- The right-hand floor member of a wheeled walking trainer; it joins front wheel, rear castor and upright.
- Datum: the front axle, measured rearward, and the rail's centre line.
- Front wheel, 55 mm radius: its fork bolts up from below with four M6, 44 mm before and behind the axle, 12 mm inboard and 6 mm outboard. They enter a threaded plate, 104 × 36 × 6, inside the rail.
- Castor at 925: a 24.7 mm spigot, 11 mm tall, enters from below. The castor sweeps an 80 mm radius.
- On top: a strut's foot from 513 to 583, and a 50 mm square hollow upright centred at 755.
- A 6 mm cable comes down the upright and leaves downward at 175.
- The wheel pushes up with 550 N.
- 100 a year, indoors.

The cable and the threaded plate both need room inside, so the rail is a square tube: 60 × 60 × 1.5 in S235. The greatest bending is at the strut's front edge: 550 N × 513 mm = 282 N m, and over 6,510 mm³ that is 43 MPa. A thicker wall would only add mass.

It is sawn square at 1,070 mm. That puts 65 mm ahead of the axle, past the tyre, and 80 mm behind the castor's stem, level with its sweep.

All holes go through one wall only. Below are four of 6.6 mm for the fork, one of 10 mm for the cable's grommet and one of 25 mm for the spigot. Above, a 24 mm hole under the upright gives the cable room to turn. They are drilled in a jig before welding.

The model, in build123d:

```python
"""Right base rail; x runs rearward from its front end, 65 mm ahead of the axle, y outboard and z up from its centre line."""

import math
from build123d import *

RIGHT = -1
UP = (0, 0, 1)
DOWN = (0, 0, -1)
CLEAR = {2.5: 2.9, 3: 3.4, 4: 4.5, 5: 5.5, 6: 6.6, 8: 9, 10: 10.5}


def sin(degrees):
    return math.sin(math.radians(degrees))


def cos(degrees):
    return math.cos(math.radians(degrees))


def tan(degrees):
    return math.tan(math.radians(degrees))


def grid(xs, ys, zs):
    return [(x, y, z) for x in xs for y in ys for z in zs]


def pair(half, middle=0):
    return (middle - half, middle + half)


TRACK, RAIL, POST, TUBE_WALL, POST_WALL, TUBE_R = 710, 60, 50, 1.5, 1.5, 3
RAIL_TOP, RAIL_FRONT, RAIL_LENGTH = 175, -415, 1070
RAIL_UNDER = RAIL_TOP - RAIL
ARCH_Y, ARCH_CORNER, RAFTER_SLOPE, BRACE_SLOPE, BRACE_FOOT, GUSSET_RISE = 405, 743, 30, 60, 616, 182
COLUMN_W, COLUMN_D, COLUMN_WALL, COLUMN_R, COLUMN_FOOT, COLUMN_TOP = 120, 60, 3, 6, 535, 1470
HANGER_W = 50
HANGER_H = 30
HANGER_WALL = 2
HANGER_L = 220
BRACE_LENGTH = (ARCH_CORNER - POST / 2 * tan(RAFTER_SLOPE) - BRACE_FOOT) / (sin(BRACE_SLOPE) - cos(BRACE_SLOPE) * tan(RAFTER_SLOPE))
TUBES = {  # width, height, wall, corner radius, length on the axis, mitre at each end
    "rail": (RAIL, RAIL, TUBE_WALL, TUBE_R, RAIL_LENGTH, 0, 0),
    "upright": (POST, POST, POST_WALL, TUBE_R, ARCH_CORNER - RAIL_TOP, 0, RAFTER_SLOPE),
    "gusset": (POST, POST, POST_WALL, TUBE_R, GUSSET_RISE / sin(45), -45, 45),
    "rafter": (POST, POST, POST_WALL, TUBE_R, (TRACK - COLUMN_W) / 2 / cos(RAFTER_SLOPE), -RAFTER_SLOPE, RAFTER_SLOPE),
    "brace": (POST, POST, POST_WALL, TUBE_R, BRACE_LENGTH, BRACE_SLOPE, -BRACE_SLOPE),
    "column": (COLUMN_W, COLUMN_D, COLUMN_WALL, COLUMN_R, COLUMN_TOP - COLUMN_FOOT, 0, 0),
    "hanger": (HANGER_W, HANGER_H, HANGER_WALL, TUBE_R, HANGER_L, 0, 0),
}
CABLE_WAY = 24
PORT_D = 10
CASTOR_Y = 575
BOSS_D = 25
WHEEL_Y = -350
WHEEL_D = 110
WHEEL_FACE = 323
FORK_TOP = WHEEL_D / 2 - RAIL_UNDER
FORK_PAD = 12
FORK_SCREWS = grid([FORK_TOP + FORK_PAD], pair(44), (20, 38))


def facing(points, into):
    """A place at each point, with its -z along into."""
    return [Plane(point, z_dir=-Vector(into)).location for point in points]


def holes(points, into, diameter, depth):
    with Locations(*facing(points, into)):
        Cylinder(diameter / 2, depth, align=(Align.CENTER, Align.CENTER, Align.MAX), mode=Mode.SUBTRACT)


def bend_at(before, corner, after):
    """Start, middle and end of the arc that rounds a corner, each with the way to its left."""
    here = Vector(*corner[:2])
    come, go = (here - Vector(*before[:2])).normalized(), (Vector(*after[:2]) - here).normalized()
    turn = math.degrees(math.atan2(come.cross(go).Z, come.dot(go)))
    radius = math.copysign(corner[2], turn)
    lefts = [come.rotate(Axis.Z, 90 + turn * share) for share in (0, 0.5, 1)]
    centre = here - come * radius * tan(turn / 2) + lefts[0] * radius
    return [(centre - left * radius, left) for left in lefts]


def outline(corners, plane=Plane.XY):
    """A closed outline through corners (x, y) or (x, y, radius)."""
    stops = [[point for point, _ in bend_at(corners[k - 1], corner, corners[(k + 1) % len(corners)])] if len(corner) > 2 else [Vector(*corner)] for k, corner in enumerate(corners)]
    with BuildSketch(plane) as sketch:
        with BuildLine():
            for k, points in enumerate(stops):
                Line(stops[k - 1][-1], points[0])
                if len(points) > 1:
                    ThreePointArc(*points)
        make_face()
    return sketch.sketch


def tube(width, height, wall, radius, length, start, end):
    """Steel box tube along x, mitred at both ends."""
    with BuildPart() as part:
        with BuildSketch(Plane.YZ.offset(-width)):
            RectangleRounded(width, height, radius)
            RectangleRounded(width - 2 * wall, height - 2 * wall, radius - wall, mode=Mode.SUBTRACT)
        extrude(amount=length + 2 * width)
        reach = width / 2 + 1
        cuts = outline([(-reach * tan(start), -reach), (length - reach * tan(end), -reach), (length + reach * tan(end), reach), (reach * tan(start), reach)])
        extrude(cuts, height, both=True, mode=Mode.INTERSECT)
    return part.part


WHEEL_LEAD_Y = WHEEL_Y + 175


def rail_holes(side):
    return [([(WHEEL_Y + y - RAIL_FRONT, side * (TRACK / 2 - WHEEL_FACE - z), -RAIL / 2) for _, y, z in FORK_SCREWS], UP, CLEAR[6]),
            ([(WHEEL_LEAD_Y - RAIL_FRONT, 0, -RAIL / 2)], UP, PORT_D),
            ([(CASTOR_Y - RAIL_FRONT, 0, -RAIL / 2)], UP, BOSS_D),
            ([(ARCH_Y - RAIL_FRONT, 0, RAIL / 2)], DOWN, CABLE_WAY)]


side = RIGHT

with BuildPart() as rail:
    add(tube(*TUBES["rail"]))
    for group in rail_holes(side):
        holes(*group, TUBE_WALL)

result = rail.part
```
